Design the piece that closes the hollow underside of a cleaning robot's bumper on its right half. It moves with the bumper, up to 4 mm straight back. Pressed back 2 mm, the bumper can also turn by 1.1° either way, about an upright axis 135 mm ahead of the chassis's centre; at full travel its guides hold it straight. Right is as seen from below, with the nose at the top.

Radii and angles are in mm and degrees about the bumper's centre, angles from the nose:
- Bumper wall: inner face at radius 162.5.
- The bumper's end, where the piece ends too: a line through a point 163 right of the chassis's centre and 12.6 behind it, slanting 30° back and outward.
- Four bosses with 1.75 holes at radius 159.4, at 8.3°, 38.5°, 64° and 88.6°. They end 23.7 above the floor.
- A mirror-image piece meets it at the nose.

Fixed things that it must clear when pressed back or turned, from the chassis's centre, 1 mm behind the bumper's:
- The nose, radius 148.5.
- Sensor housings at 0° and 75.5°, 29 wide, with a flat face out to radius 155.5.
- Two round domes: radius 27.2 at 95.5 right, 82 ahead; radius 17.8 at 102.5 right, 90 ahead.

Nothing, fasteners included, may hang below 20, because the robot crosses sills. Expect grit and scraping. 100,000 a year.

This is a flat, curved strip that gets scraped, so I mould it in PC-ABS, 2.2 mm thick, with the gate on the hidden upper face. Its underside is 21.5 mm above the floor.

It runs from radius 153.5 to 162.3, which leaves 0.2 mm to the bumper wall. With the bumper pressed back 4 mm, the inner edge still clears the nose by 2 mm. At the sensor housings it is notched out to radius 159.1. The gap at the nose is then 4.6 mm, and 0.6 mm remains at full travel. The screws' play in their holes lets the strip sit 0.15 mm further in, which leaves 0.45 mm, so this fit needs checking on first parts. Notches out to only 158.6 would leave 0.1 mm, less than that play, and the strip could strike the housing. At 75.5° about 0.7 mm remains when the bumper is pressed back 2 mm and turned by 1.1°; the shallower notch would leave about 0.2 mm. The price is a strip only about 2.3 mm wide at the notches' ends, its narrowest place. Two round cut-outs clear the domes, shifted forward to allow for the travel. The one for the larger dome has a radius of 29.2, which leaves 0.8 mm with the bumper pressed back 2 mm and turned by 1.1°. At 28.7 only about 0.3 mm would remain, and the screws' play can take half of it.

Four 2.5 mm holes take 2.2 mm screws. Their seats are sunk by 1 mm, which leaves 1.2 mm of plastic under the heads. The heads stand out slightly, down to about 20.7 mm, still above the limit. At the nose the strip stops 0.1 mm short of the middle.

CAD program (CadQuery, mm):

```python
"""Right bumper strip, where it sits in the robot: the origin is on the floor under the chassis's centre, the nose is toward -y, right is +x and up is +z."""

from math import cos, radians, sin, tan
import cadquery as cq

SEAM = 0.2  # gap to the bumper wall; half of it is left at the nose
CLEAR_S = 2.5
RAMP_TOP = 21.5  # nose and bumper pass over a step of 20
STEP, STEP_ANGLE = (137, 8), 30  # for the line of the strip's end: how far in it starts, and its slant
DOME = (95.5, -82)
DOME_R = 27.2
HUB_BOSS_R = 17.8
CLIFFS = [(-75.5, 15), (0, 20.5), (75.5, 15)]  # angle from the nose, underside
BUMPER_R = 165
BUMPER_Y = -1
BUMPER_WALL = 2.5
BUMPER_Z = RAMP_TOP
BUMPER_END = (163, 12.6)
STRIP_R, STRIP_SCREW_R, STRIP_SCREWS = 153.5, 159.4, (8.3, 38.5, 64, 88.6)
BRUSH = (102.5, -90)


def round_at(angle, r, y=0):
    """The point at an angle from the nose."""
    return r * sin(radians(angle)), y - r * cos(radians(angle))


def ahead_of(point):
    """The right half of the plan ahead of a line that slants back and outward through a point."""
    x, y = point
    run = [(x + d, y + d * tan(radians(STEP_ANGLE))) for d in (STEP[0] - x - 12, 60)]
    return [(SEAM / 2, run[0][1]), *run, (run[1][0], -220), (SEAM / 2, -220)]


STRIP_HOLES = [round_at(a, STRIP_SCREW_R, BUMPER_Y) for a in STRIP_SCREWS]
STRIP_TOP = BUMPER_Z + 2.2


def make_right_bumper_strip():
    thickness = STRIP_TOP - BUMPER_Z
    base = cq.Workplane("XY", origin=(0, 0, BUMPER_Z))

    strip = (
        base.center(0, BUMPER_Y)
        .circle(BUMPER_R - BUMPER_WALL - SEAM)
        .circle(STRIP_R)
        .extrude(thickness)
        .intersect(base.polyline(ahead_of(BUMPER_END)).close().extrude(thickness))
    )

    for angle, x0, x1 in ((0, -22, 22), (CLIFFS[2][0], -23, 19.5)):  # these notches leave 0.6 at full travel, more than the screws' play of 0.15
        notch = (
            base.polyline([(x0 + 5, 0), (x1 - 5, 0), (x1 + 2, 12), (x0 - 2, 12)])
            .close()
            .extrude(thickness)
            .edges("|Z")
            .edges("<Y")
            .fillet(2)
            .rotate((0, 0, 0), (0, 0, 1), angle)
            .translate((*round_at(angle, 159.1, BUMPER_Y), 0))
        )
        strip = strip.cut(notch)

    strip = strip.cut(base.moveTo(BRUSH[0], BRUSH[1] - 2.6).circle(HUB_BOSS_R + 2.5).extrude(thickness))
    strip = strip.cut(base.moveTo(DOME[0], DOME[1] - 3).circle(DOME_R + 2).extrude(thickness))

    strip = strip.cut(base.pushPoints(STRIP_HOLES).circle(4.5 / 2).extrude(1))
    strip = strip.cut(base.pushPoints(STRIP_HOLES).circle(CLEAR_S / 2).extrude(thickness))
    return strip


result = make_right_bumper_strip()
```
